Needed: the outward half of a crossed roller bearing's split outer ring, in a small robot gear that is greased only at overhauls. The datum is the face on which the bearing screws bear; heights are positive toward the gear.

- Eight M3 screws on a 49 mm circle, over lock washers 5.6 mm across.
- Mating half: meets this one at 7 mm and enters it with a 44 mm spigot that ends at 5.3 mm. An O-ring of 42 x 0.8 mm seals between them. Inside it a rib on the spigot, 41.8 mm across, reaches down to 4.8 mm and keeps it from the rollers.
- Four M2 x 8 screws, midway between the M3 ones, join the halves; their heads must not stand out.
- Rollers: 36, each 3 x 2.9 mm, centred on a 35 mm circle at 5 mm, inclined at 45 degrees. Inner ring 34.4 mm across.
- Lip seal: 31 x 40 x 4 mm, from -3.8 to 0.2 mm.
- Link face at -4.5 mm, not to be touched.
- 3,000 N axially; 3,000 pieces a year.

The piece does two jobs: it carries one flank of the roller track and holds the lip seal. It is turned in 100Cr6, and the track is hardened and ground.

A collar 42.5 mm across surrounds the 40 mm seal seat with 1.25 mm of wall. It ends at -4.0 mm, so 0.5 mm stays free to the link face. The seal's seat ends at 0.2 mm, where the bore narrows to 35.6 mm. That leaves 0.6 mm all round the inner ring.

The 44 mm register takes the other half's spigot and centres it. Its floor, at the root of the track, also carries the O-ring. A relief there lets the grinding wheel run out.

The M3 screws pass through 3.4 mm holes. The M2 heads sink into counterbores 4.2 mm across and 2 mm deep, level with the face.

CAD program (build123d, mm):

```python
"""Seal race 14. Output-side half of the bearing's outer ring, with the register for the other; z = 0 is the face that the bearing screws clamp. Heights named _Z or _z count from the link face, 4.5 mm below it."""

import math
from dataclasses import dataclass
from build123d import *

EDGE = 0.3  # lead-in chamfer
ROOT_R = 0.5  # radius in turned shoulders
PILOT_R = 0.25  # at the foot of a pilot, clear of its mate's lead-in
CLEARANCE = {2: 2.4, 3: 3.4, 4: 4.5, 5: 5.5}  # ISO 273 medium
ADDENDUM = 0.6
TOOTH_LEAD_DEPTH = 1.2
EXTRA_TEETH = 2
FLANGE_HOLES = 6  # plain ones, and as many tapped ones between them
MOTOR_PILOT_H = 2
RING_STRETCH = 0.2  # on the diameter: keeps an O-ring on its seat until the host's plate squeezes it
SPIGOT_WALL = 1.5
BEARING_Z = 16.5  # joint with the circular spline
COLLAR_Z = 0.5
HEAD_Z = 4.5  # the face that the bearing screws clamp
TRACK_Z = 9.5  # roller centres
SPLIT_Z = 11.5  # the faces on which the outer ring's halves meet
ROLLER_D = 3  # a full complement
ROLLER_PRELOAD = 0.002  # set by the grade of the rollers
TRACK_HALF = (ROLLER_D - ROLLER_PRELOAD) / math.sqrt(2)  # half the diagonal of the square track
RING_GAP = 0.6  # between inner and outer ring
RELIEF_W = 0.6  # grinding relief in the root of each V
BEARING_SCREW = 3
JOIN_SCREW = 2  # keeps the outer ring's halves together; heads sunk
JOIN_SINK_D = 4.2
JOIN_SINK_DEPTH = 2
SPLIT_GLAND_W = 1.1
SEAL_W = 4
SEAL_SECTION = 4.5
SEAL_Z = 0.7
BOSS_Z = 12.5  # seat of the flexspline
OUTPUT_HOLES = 6  # as many cup screws and dowels, which carry the torque together
DOWEL_L = 6
DOWEL_PCD = 15.2
DOWEL_DROP = 0.4  # below the clamp ring, which traps it
CUP_DROP = 0.1  # rim below the motor pilot
CLAMP_EDGE_R = 1.5  # from the edge of the cup's boss the rim curves clear of the diaphragm, and stands out past the screw heads


@dataclass
class Size:
    """What differs between the frame sizes."""

    name: str
    ratio: int
    module: float
    rated_nm: float
    peak_nm: float
    axial_n: float
    grams: int
    flange_d: float
    flange_t: float
    flange_pcd: float
    hole_edge: float
    face_z: float
    motor_pilot_d: float
    body_pilot_d: float
    body_pilot_h: float
    face_groove_d: float
    cup_room_d: float
    tooth_w: float
    race_d: float
    collar_d: float
    bearing_pcd: float
    bearing_screws: int
    track_d: float
    rollers: int
    register_d: float
    split_ring_bore: float
    land_d: float
    output_ring_bore: float
    output_cord: float
    output_step_h: float
    output_bore: float
    output_pcd: float
    output_screw: int
    output_tap_depth: float
    cup_pcd: float
    cup_screw_l: float
    cup_bore: float
    cup_wall: float
    boss_d: float
    boss_t: float
    clamp_t: float
    cam_d: float
    cam_z: float
    wave_w: float
    ball_d: float
    at: tuple
    housing_angle: float
    bearing_angle: float
    key_angle: float

    def __post_init__(self):
        self.cup_teeth = EXTRA_TEETH * self.ratio
        self.ring_teeth = self.cup_teeth + EXTRA_TEETH
        self.cup_tip_d = self.module * (self.cup_teeth + 2 * ADDENDUM)
        self.cup_nose_d = self.cup_tip_d - 2 * TOOTH_LEAD_DEPTH * self.module
        self.ring_tip_d = self.module * (self.ring_teeth - 2 * ADDENDUM)
        self.face_h = self.face_z - BEARING_Z
        self.skirt_h = self.face_h - self.flange_t
        self.housing_h = self.face_h + MOTOR_PILOT_H
        self.spigot_d = self.cup_room_d + 2 * SPIGOT_WALL
        self.seal_d = self.land_d + 2 * SEAL_SECTION
        self.split_rib_d = self.register_d - 2 * SPLIT_GLAND_W
        self.output_face_d = self.output_ring_bore + RING_STRETCH
        self.cup_l = self.face_z + MOTOR_PILOT_H - CUP_DROP - BOSS_Z
        self.floor_z = BOSS_Z + self.boss_t
        self.dowel_seat = DOWEL_L + DOWEL_DROP - self.boss_t
        self.clamp_d = self.boss_d + 2 * CLAMP_EDGE_R
        self.clamp_bore = self.output_bore - 2 * SPIGOT_WALL
        self.ball_pcd = (self.cam_d + self.cup_bore) / 2
        self.wave_z = self.cam_z - self.wave_w  # the cam's shoulder
        # The cup flares from its floor: this rise of the cam at the balls bends the mouth out by one module
        self.lobe = round(self.module * (self.wave_z + self.wave_w / 2 - self.floor_z) / (self.cup_l - self.boss_t), 2)
        # The cup is timed to the cam, so that its teeth stand in the ring's gaps at both lobes
        self.output_angle = self.housing_angle - (self.key_angle - self.housing_angle) / self.ratio
        # Hole circles: diameter, count, first angle
        self.plain_holes = (self.flange_pcd, FLANGE_HOLES, 0)
        self.tapped_holes = (self.flange_pcd, FLANGE_HOLES, 180 / FLANGE_HOLES)
        self.bearing_holes = (self.bearing_pcd, self.bearing_screws, self.bearing_angle)
        self.join_holes = (self.bearing_pcd, self.bearing_screws // 2, self.bearing_angle + 180 / self.bearing_screws)
        self.output_holes = (self.output_pcd, OUTPUT_HOLES, 0)
        self.dowel_holes = (DOWEL_PCD, OUTPUT_HOLES, 0)
        self.cup_holes = (self.cup_pcd, OUTPUT_HOLES, 180 / OUTPUT_HOLES)


S14 = Size(
    name="14", ratio=100, module=0.175,
    rated_nm=10, peak_nm=36, axial_n=3000, grams=520,
    flange_d=73, flange_t=7, flange_pcd=65, hole_edge=0.1, face_z=34, face_groove_d=47.6,
    motor_pilot_d=38, body_pilot_d=56, body_pilot_h=3.5,  # pilots h7
    race_d=55, bearing_pcd=49, bearing_screws=8,
    collar_d=42.5, track_d=35, rollers=36, register_d=44, split_ring_bore=42, land_d=31,
    output_ring_bore=29, output_cord=0.5, output_step_h=0.4,
    output_bore=11, output_pcd=23, output_screw=4, output_tap_depth=8,
    cup_room_d=38, tooth_w=7, cup_wall=0.25, boss_d=23, boss_t=2.4, clamp_t=2, cup_pcd=17, cup_screw_l=12,
    cup_bore=33.9, cam_d=25.1, cam_z=35.8, wave_w=6.3, ball_d=3.175,
    at=(0, 0, 0), housing_angle=18, bearing_angle=0, key_angle=-107,
)


def half_section(*corners):
    """The section of a turned piece, from corners (diameter, z) or (diameter, z, chamfer or fillet, size)."""
    with BuildSketch(Plane.XZ) as half:
        with BuildLine():
            Polyline([(d / 2, z) for d, z, *_ in corners], close=True)
        make_face()
        for d, z, finish, size in sorted((c for c in corners if len(c) == 4), key=lambda c: c[3]):
            finish(half.vertices().sort_by_distance((d / 2, z, 0))[0], size)
    return half.sketch


def spots(circle):
    """The x and y of each hole of a hole circle."""
    pcd, count, first = circle
    angles = [math.radians(first + 360 * k / count) for k in range(count)]
    return [(pcd / 2 * math.cos(a), pcd / 2 * math.sin(a)) for a in angles]


def holes(circle, d, z):
    """A sketch of the holes of a hole circle, at height z."""
    with BuildSketch(Plane.XY.offset(z)) as sketch:
        with Locations(spots(circle)):
            Circle(d / 2)
    return sketch.sketch


def seal_race_section(s):
    split, track, collar, seat = (z - HEAD_Z for z in (SPLIT_Z, TRACK_Z, COLLAR_Z, SEAL_Z + SEAL_W))
    root_d, bore = s.track_d + 2 * TRACK_HALF, s.track_d + RING_GAP
    return half_section(
        (s.seal_d, collar, chamfer, EDGE),
        (s.collar_d, collar, chamfer, EDGE),
        (s.collar_d, 0, fillet, ROOT_R),
        (s.race_d, 0, chamfer, EDGE),
        (s.race_d, split),
        (s.register_d, split, chamfer, EDGE),
        (s.register_d, track - RELIEF_W / 2, fillet, PILOT_R),
        (root_d - RELIEF_W, track - RELIEF_W / 2),
        (bore, track - TRACK_HALF + RING_GAP / 2),
        (bore, seat),
        (s.seal_d, seat, fillet, ROOT_R),
    )


s = S14

with BuildPart() as race:
    revolve(seal_race_section(s), Axis.Z)
    extrude(holes(s.bearing_holes, CLEARANCE[BEARING_SCREW], 0), SPLIT_Z - HEAD_Z, mode=Mode.SUBTRACT)
    extrude(holes(s.join_holes, CLEARANCE[JOIN_SCREW], 0), SPLIT_Z - HEAD_Z, mode=Mode.SUBTRACT)
    extrude(holes(s.join_holes, JOIN_SINK_D, 0), JOIN_SINK_DEPTH, mode=Mode.SUBTRACT)

result = race.part
```
